The right side of a rack-mounted power supply, 584 mm deep, joins a floor and a cover 171.5 mm apart and lets out 75 m³/h of warm air, through openings that no 12.5 mm finger can pass. Measured from the case's front edge, the floor's top and the wall's outer face, M4 screws come through floor and cover 54, 217, 380 and 543 mm back and 9.9 mm in; others, 25.5, 85.5 and 145.5 mm up, hold the rack ear and front panel 32 mm from the front edge and the rear panel 32 mm from the rear edge, where no head may stand proud. The floor's screws also earth this wall, and the cover's screws pass that earth on to the cover. Both panels fill the height from 6 to 12 mm inside the ends, stick-on cable mounts need plain wall up to 94 mm, a 3 g knock brings 490 N from the ear, and 300 walls are needed a year.

This wall is both a joint between five neighbours and an air outlet. I cut it from 2.5 mm 5052 aluminium, fold it into a channel and powder-coat it, all but the eight nut holes and the sheet under their nuts. There the nuts must grip bare metal, or wall and cover could lose their earth.

The 20 mm flanges take pressed-in M4 nuts for floor and cover. Their 5.4 mm holes begin 2.2 mm beyond the bend, so the 7.9 mm nuts sit on flat sheet. Folding would pull finished holes so near the bend out of round, so I cut them at 4 mm and drill them out to 5.4 mm afterwards. The flanges stop 13 mm from each end, 1 mm clear of the panels.

Sixty slots of 4 × 23 mm give 53 cm², so the air leaves at 75 / 3,600 / 0.0053 = 3.9 m/s. They are too narrow for a finger, and the 4 mm webs between them are wider than the sheet is thick. The lowest slots start 99 mm above the floor, over the cable mounts.

The rear holes are countersunk 2.05 mm deep, which 2 mm sheet couldn't hold. The front holes are plain, because the ear covers them. There a knock presses each screw on the sheet with 490 / 3 / (4 × 2.5) = 16 MPa.

The part in build123d (millimetres):

```python
"""Right wall. z = 0 is the floor's underside, 3 mm below its top; y = 0 is the case's front edge and x = 0 the wall's outer face."""

from build123d import *

HEIGHT = 177
CASE_W = 431.8
DEPTH = 584
FLOOR_T = 3
WALL_T = 2.5
WALL_H = HEIGHT - FLOOR_T - WALL_T
MID_Z = FLOOR_T + WALL_H / 2
WALL_FLANGE = 20
WALL_NOTCH = 13
LID_SCREW_X, LID_SCREW_Y, LID_SCREW_PITCH = 206, 54, 163
SIDE_SCREW_Y, SIDE_SCREW_PITCH = 32, 60
VENT_YS, VENT_Z, VENT_L, VENT_W, VENT_PITCH, VENT_COUNT = (250, 420), 127, 23, 4, (8, 27), (15, 2)
CLEAR = {3: 3.4, 4: 4.5, 5: 5.5, 6: 6.6}
CLINCH_HOLE = {3: 4.2, 4: 5.4}
COUNTERSINK = 8.6


def grid(dx, dy, nx=2, ny=2, at=(0, 0)):
    return [(at[0] + (i - (nx - 1) / 2) * dx, at[1] + (j - (ny - 1) / 2) * dy) for j in range(ny) for i in range(nx)]


def shift(points, dx, dy):
    return [(x + dx, y + dy) for x, y in points]


LID_SCREWS = [(x, LID_SCREW_Y + i * LID_SCREW_PITCH) for x in (-LID_SCREW_X, LID_SCREW_X) for i in range(4)]
SIDE_SCREW_ZS = [HEIGHT / 2 + i * SIDE_SCREW_PITCH for i in (-1, 0, 1)]
EAR_SCREWS, REAR_SCREWS = ([(y, z) for z in SIDE_SCREW_ZS] for y in (SIDE_SCREW_Y, DEPTH - SIDE_SCREW_Y))


def bent(t, length, *corners):
    """A sheet along y, folded at the corners (x, z) of its middle line with an inside radius of t."""
    with BuildPart() as sheet:
        with BuildSketch(Plane.XZ):
            with BuildLine():
                FilletPolyline(*corners, radius=1.5 * t)
            trace(line_width=t)
        extrude(amount=length / 2, both=True)
    return sheet.part


def channel(t, length, width, leg):
    x = (width - t) / 2
    return bent(t, length, (-x, leg), (-x, t / 2), (x, t / 2), (x, leg))


def make_left_wall():
    with BuildPart() as wall:
        with Locations(Pos(Z=MID_Z) * Rot(Y=90)):
            add(channel(WALL_T, DEPTH, WALL_H, WALL_FLANGE).moved(Pos(Y=DEPTH / 2)))
        with BuildSketch(Plane.YZ):
            with Locations(grid(DEPTH, WALL_H, at=(DEPTH / 2, MID_Z))):  # the flanges end behind the panels
                Rectangle(2 * WALL_NOTCH, 5 * WALL_T)
            with Locations([p for y in VENT_YS for p in grid(*VENT_PITCH, *VENT_COUNT, (y, VENT_Z))]):
                SlotOverall(VENT_L, VENT_W, rotation=90)
            with Locations(EAR_SCREWS):
                Circle(CLEAR[4] / 2)
        extrude(amount=WALL_FLANGE, mode=Mode.SUBTRACT)
        with Locations([Pos(0, y, z) * Rot(Y=-90) for y, z in REAR_SCREWS]):
            CounterSinkHole(CLEAR[4] / 2, COUNTERSINK / 2, counter_sink_angle=90)
        with Locations(shift(LID_SCREWS[:4], CASE_W / 2, 0)):
            Hole(CLINCH_HOLE[4] / 2)
    return wall.part


result = mirror(make_left_wall(), Plane.YZ)
```
